The tiller's torque has to reach the steering spindle through one part, which also sets the upper bearing. Heights are on the steering axis, from the top of the bearing housing.

- Spindle: a square 23.95 mm across flats, corners on 32 mm, from -2 to +20, with an M12 thread in its end. A 44 mm end washer on shims pulls the part down.
- Upper bearing 32007: its inner ring's face is at 0. Only that ring may be touched.
- Housing: 76 mm in diameter, top at 0, stationary. Keep dust out of it.
- Tiller base: a 6 mm plate, 136 mm in diameter, with a 45 mm hole round the end washer, underside at +22, held by four M8 x 20 bolts at (±24, ±50).

A driver pulls with up to 200 N at 600 mm, so 120 N·m either way. Outdoor use. Twenty a year.

One disc can drive, press and cover. It is 130 mm in diameter, turned from an S355 billet. Underneath, a 45 mm boss stands 1 mm proud and presses only on the bearing's inner ring. The rest of the disc passes 1 mm above the housing and keeps falling dirt off it, but left open, that gap lets fine dust in. So a felt ring, 64 mm inside, 74 mm outside and 1.5 mm thick, is glued dry under the disc, and greased once the glue has set. Squeezed to 1 mm, it closes the gap all round and rubs only on the housing's rim, outside the 62 mm bearing. The felt is a piece of its own; the model below is the steel disc.

The 24 mm square is broached through, with 0.05 mm of play on the spindle. At 120 N·m, over 20 mm of engagement, the flats carry about 27 MPa on average, so plain structural steel is enough.

The disc fills the 22 mm up to the tiller base. The spindle's square ends 2 mm below its top, which leaves room for the shims that set the bearing play. The four M8 holes are tapped in a jig through the 21 mm disc, and the bolts engage 14 mm of it.

The model, in CadQuery:

```python
"""Steering hub."""

import cadquery as cq

SIDES = (-1, 1)
HOUSING_Z = (383, 446)
HUB_D, HUB_TOP = 130, 468
SQUARE = 24
BASE_SCREWS = [(sx * 24, sy * 50) for sx in SIDES for sy in SIDES]


def turned(profile):
    """A profile of (diameter, z) revolved about z."""
    points = [(d / 2, z) for d, z in profile]
    return cq.Workplane("XZ").polyline(points).close().revolve(360, (0, 0), (0, 1))


def steering_hub_profile():
    foot = HOUSING_Z[1] - HUB_TOP
    return [
        (44, foot),
        (45, foot + 0.5),
        (45, foot + 1),
        (HUB_D - 2, foot + 1),
        (HUB_D, foot + 2),
        (HUB_D, -1),
        (HUB_D - 2, 0),
        (SQUARE + 2, 0),
        (SQUARE - 0.5, -1),
        (SQUARE - 0.5, foot + 1),
        (SQUARE + 2, foot),
    ]


def make_steering_hub():
    """It presses on the upper taper bearing and covers it against falling dirt; shims under the end washer set the play.
    A felt ring, 64 x 74 x 1.5, is glued under the disc against fine dust; it isn't drawn.
    The origin is on the disc's top, 22 above the top of the housing; HOUSING_Z and HUB_TOP are heights above the road."""
    height = HUB_TOP - HOUSING_Z[1]
    square = cq.Workplane("XY").rect(SQUARE, SQUARE).extrude(-height)
    screws = cq.Workplane("XY").pushPoints(BASE_SCREWS).circle(8 / 2).extrude(-height)  # M8
    return turned(steering_hub_profile()).cut(square).cut(screws)


result = make_steering_hub()
```
